A housing is needed for the ultrasonic range sensor at each front corner of a slow field robot. It gets rain, mud and wet grass; the sensor itself is sealed.

Use the sensor's axis at its front face as datum. The sensor is 76 wide, 50 high and 26 deep, and the four corners of its outline are rounded to 5 mm. Two M4 screws pass through it from the front at x ±26, and its lead leaves at the middle of its back. Its face must not be recessed, or the housing would send back echoes.

Above is a level deck tube, its underside 48 mm over the axis. It has M6 threads facing down at x ±64, 18 mm behind the sensor's face. Screws must go in from below. Allow 150 mm to either side of the axis. We need 40 a year, and the sensor type may change.

At 40 a year, with a sensor that may change, I print it in PA12 powder. Powder needs no supports, so ears, pocket and holes come out in one piece.

The body is 104 × 80 × 46 mm. A pocket 26 mm deep brings the sensor's face flush with the front, with 0.5 mm of play all round. Behind it, 20 mm of solid nylon holds two brass M4 inserts in 5 mm holes and lets the lead out through a 9 mm hole.

The top is flat and bears on the tube's underside. It runs out into two ears, 8 mm thick, with 6.6 mm holes at x ±64. They stand clear of the body, so a key reaches the screws straight from below.

The walls are thick, 6.5 mm at the least, which costs some powder but stands knocks from prunings.

CAD program (CadQuery, mm):

```python
"""Sensor pod. The origin is on the sensor's axis at the pod's back, 46 mm behind the sensor's face; z points forward, y up."""

import cadquery as cq

SKIN = 2
CLEAR = {3: 3.4, 4: 4.5, 5: 5.5, 6: 6.6, 8: 9, 10: 11, 12: 12.5, 16: 16.5}
DECK_L = 1350
DECK_Y = -75
DECK_Z = 670
TUBE = 40
FRAME_TOP = DECK_Z - SKIN
FRAME_Z = FRAME_TOP - TUBE
END_BAR_Y = DECK_L / 2 - 40
POD = (104, 80, 46)
POD_NOSE = -728
POD_EARS = 64
SENSOR = (76, 50, 26)
SENSOR_Z = 580
SENSOR_SCREWS = [(-26, 0), (26, 0)]
EAR_T = 8

FRONT_BAR_Y = DECK_Y - END_BAR_Y


def hanger_ears(span, top, depth):
    """Two ears under the deck tube, on a housing whose back is z = 0 and whose y points up."""
    return (
        cq.Workplane("XY")
        .center(0, top - EAR_T / 2)
        .rect(2 * span + 24, EAR_T)
        .extrude(depth + 14)
        .copyWorkplane(cq.Workplane("XZ", origin=(0, top - EAR_T, 0)))
        .pushPoints([(-span, depth), (span, depth)])
        .hole(CLEAR[6], EAR_T)
    )


def make_sensor_pod():
    w, h, depth = POD
    top, seat = FRAME_Z - SENSOR_Z, depth - SENSOR[2]
    pocket = (
        cq.Workplane("XY", origin=(0, 0, seat))
        .rect(SENSOR[0] + 1, SENSOR[1] + 1)
        .extrude(SENSOR[2])
        .edges("|Z")
        .fillet(5)
    )
    return (
        cq.Workplane("XY")
        .center(0, top - h / 2)
        .rect(w, h)
        .extrude(depth)
        .edges("|Z")
        .fillet(7)
        .union(hanger_ears(POD_EARS, top, POD_NOSE + depth - FRONT_BAR_Y))
        .cut(pocket)
        .copyWorkplane(cq.Workplane("XY", origin=(0, 0, seat)))
        .pushPoints(SENSOR_SCREWS)
        .hole(5, 12)
        .pushPoints([(0, 0)])
        .hole(9, seat)
    )


result = make_sensor_pod()
```
